The rear axle beam of a field robot rocks 4° each way about a 30 mm pin that runs along the machine. The beam is an 80 mm square steel tube lying across. This piece joins it to the pin, and the pin's axis is 25 mm above the beam's top face. Two frame plates hold the pin, 150 mm apart inside. The pin turns in two flanged bronze bushes, 36 mm outside and 30 long, with flanges 48 mm across and 2.8 thick that rub on the frame plates.

Two 6 mm side plates, with holes cut to suit, will tie the piece to the beam's faces. At full pull of the wheels each bush carries about 27 kN. Soil and water get everywhere, so the bearing must take grease. We need 30 a year.

Between the frame plates there is 150 mm. Two flanges take 5.6 mm, and a boss 143 mm long leaves 1.4 mm of end play, so the axle rocks freely without wandering. The length also sets the bushes 113 mm apart, which keeps their load down: 27 kN on 30 × 30 mm is 30 MPa.

At 50 mm outside diameter the boss just rests on the beam's top face, ready for welding. Beside the side plates the section is 50 over 36 mm, and the bush load, 10.5 mm further out, bends it with about 32 MPa.

It is turned from hollow S355 bar. Each end has a 36 mm seat, 32 deep, and the 33 mm bore between them holds grease, fed by a tapped M6 hole in the middle. Welding distorts the ring, so the seats are bored to size afterwards.

CAD program (OpenSCAD, mm):

```openscad
// Pivot boss. Z is the pin's axis, with z = 0 at the middle of the boss; +X, where the grease hole is, points along the beam.

$fn = 96;

PIVOT_BOSS_D = 50;
PIVOT_L = 143;
eps = 0.01;

h = PIVOT_L / 2;
d = PIVOT_BOSS_D;

// The half section of a round piece about Z, through [diameter, z].
module section(profile) {
    polygon([for (p = profile) [p[0] / 2, p[1]]]);
}

difference() {
    rotate_extrude()
        section([
            [37, -h], [d - 2, -h], [d, 1 - h],
            [d, h - 1], [d - 2, h], [37, h],
            [36, h - 0.5], [36, h - 32], [33, h - 32],
            [33, 32 - h], [36, 32 - h], [36, 0.5 - h]
        ]);

    // grease hole
    translate([d / 2 + eps, 0, 0])
        rotate([0, -90, 0])
            cylinder(d = 6, h = 12 + eps);
}
```
